The electrical housing in the saw's head is open on its left side, and this part closes it against daily hosing. The opening's outside edges measure 376 mm front to back and 205 mm high. A foam seal, 12 mm wide and 6 mm thick, lies along the edge and must be squeezed to 4 mm. Four shoulder screws, with 5.5 mm shoulders 2.5 mm long, enter the housing's top and floor 11 mm in from the open edge, 60 and 310 mm from the front. The saw's column stands against the housing's back, starting 35 mm in from the open edge. The part comes off for service; 800 are needed a year.

The lid has to press evenly on the foam and shed water, so it is a shallow tray that slips over the housing rather than a flat plate. It is 304 sheet, 1.5 mm thick, laser cut and bent, with all four rims closed at the corners.

The rims are 24 mm deep over the outside. With 4 mm left for the squeezed foam, they overlap the housing by 18.5 mm, which covers the screws and stays 16.5 mm short of the column. Play is 0.5 mm on each side, so the tray slides on without forcing.

The screws go through the rims, not the face, so the face has no holes to leak. Their 5.8 mm holes sit closely on the 5.5 mm shoulders. The shoulders therefore fix how far the foam is squeezed, however hard the screws are tightened.

The shoulders also leave the rims loose under the screw heads, so the screws don't earth the lid reliably, and a loose mains wire could make it live. An M5 x 16 stud is therefore welded inside the face, 270 mm from the housing's front and 58 mm above its underside, and a slack lead joins it to the housing's earth. A welded stud needs no hole in the face.

The model, in CadQuery:

```python
"""Head lid.

x runs to the right, y to the back and z up. The housing's open edge lies at x = -157.5,
its front at y = -200 and its underside at z = -150.
"""

import math

import cadquery as cq

X, Y, Z = cq.Vector(1, 0, 0), cq.Vector(0, 1, 0), cq.Vector(0, 0, 1)
THIN = 1.5
TUBE = 50
REAR = 641
COLUMN = 100
COLUMN_Y = REAR - TUBE / 2 - COLUMN / 2
COLUMN_FRONT = COLUMN_Y - COLUMN / 2
PULLEY_Y = 340
UPPER_Z = 1600
HEAD_X, HEAD_Y, HEAD_Z = (-192, -34.5), (140, COLUMN_FRONT), (1450, 1655)
LID_RIM, LID_PLAY, LID_SCREW_X, LID_SCREW_Y = 24, 0.5, -181, (200, 450)
LID_SCREW = [(4, 5), (5.5, 2.5), (8.5, 2.4)]  # DIN 923 M4: it comes tight on its shoulder, which pins the lid's rim
LID_GAP = 4
LID_STUD, LID_STUD_AT = (5, 16), (410, 1508)  # M5 weld stud for the earth lead


def bend_radius(t):
    return 4 * t if t < 1 else t if t < 3 else 1.25 * t if t < 6 else 1.5 * t


def bend_zone(t):
    return bend_radius(t) + t


def flange(a, b, out, up, leg, t, ears=0):
    """A wall bent up from the edge a to b of a sheet's inner face: leg is its straight length, ears close the corners."""
    a, b, r = cq.Vector(*a), cq.Vector(*b), bend_radius(t)
    along, length = out.cross(up), (b - a).Length
    frame = cq.Plane(origin=min(a, b, key=along.dot) + up * r, xDir=out, normal=along)
    outer, s = r + t, math.sqrt(0.5)
    bend = (
        cq.Workplane(frame)
        .moveTo(0, -outer)
        .threePointArc((outer * s, -outer * s), (outer, 0))
        .lineTo(r, 0)
        .threePointArc((r * s, -r * s), (0, -r))
        .close()
        .extrude(length)
    )
    wall = (
        cq.Workplane(frame)
        .workplane(offset=-ears)
        .moveTo(r, 0)
        .rect(t, leg, centered=False)
        .extrude(length + 2 * ears)
    )
    return bend.union(wall)


def tray(x, y, z, t):
    """A sheet in the plane x[0] with four walls that reach to x[1]."""
    e, face = bend_zone(t), x[0] + t
    y0, y1, z0, z1 = y[0] + e, y[1] - e, z[0] + e, z[1] - e
    edges = [((y0, z0), (y0, z1), -Y), ((y1, z0), (y1, z1), Y),
             ((y0, z1), (y1, z1), Z), ((y0, z0), (y1, z0), -Z)]
    box = cq.Workplane("XY").box(t, y1 - y0, z1 - z0, centered=False).translate((x[0], y0, z0))
    for a, b, out in edges:
        box = box.union(flange((face, *a), (face, *b), out, X, x[1] - x[0] - e, t, ears=bend_radius(t) - 0.2))
    return box


HEAD = cq.Vector(HEAD_X[1], PULLEY_Y, UPPER_Z)

left, out = HEAD_X[0] - LID_GAP - THIN, THIN + LID_PLAY
y, z = ((low - out, high + out) for low, high in (HEAD_Y, HEAD_Z))
screw_holes = (
    cq.Workplane("XY", origin=(0, 0, z[0]))
    .pushPoints([(LID_SCREW_X, v) for v in LID_SCREW_Y])
    .circle((LID_SCREW[1][0] + 0.3) / 2)
    .extrude(z[1] - z[0])
)
earth_stud = (  # welded on the inside, so the face has no hole
    cq.Workplane("YZ", origin=(left + THIN, *LID_STUD_AT))
    .circle(LID_STUD[0] / 2)
    .extrude(LID_STUD[1])
)
lid = tray((left, left + LID_RIM), y, z, THIN).cut(screw_holes).union(earth_stud)

result = lid.translate(HEAD * -1)
```
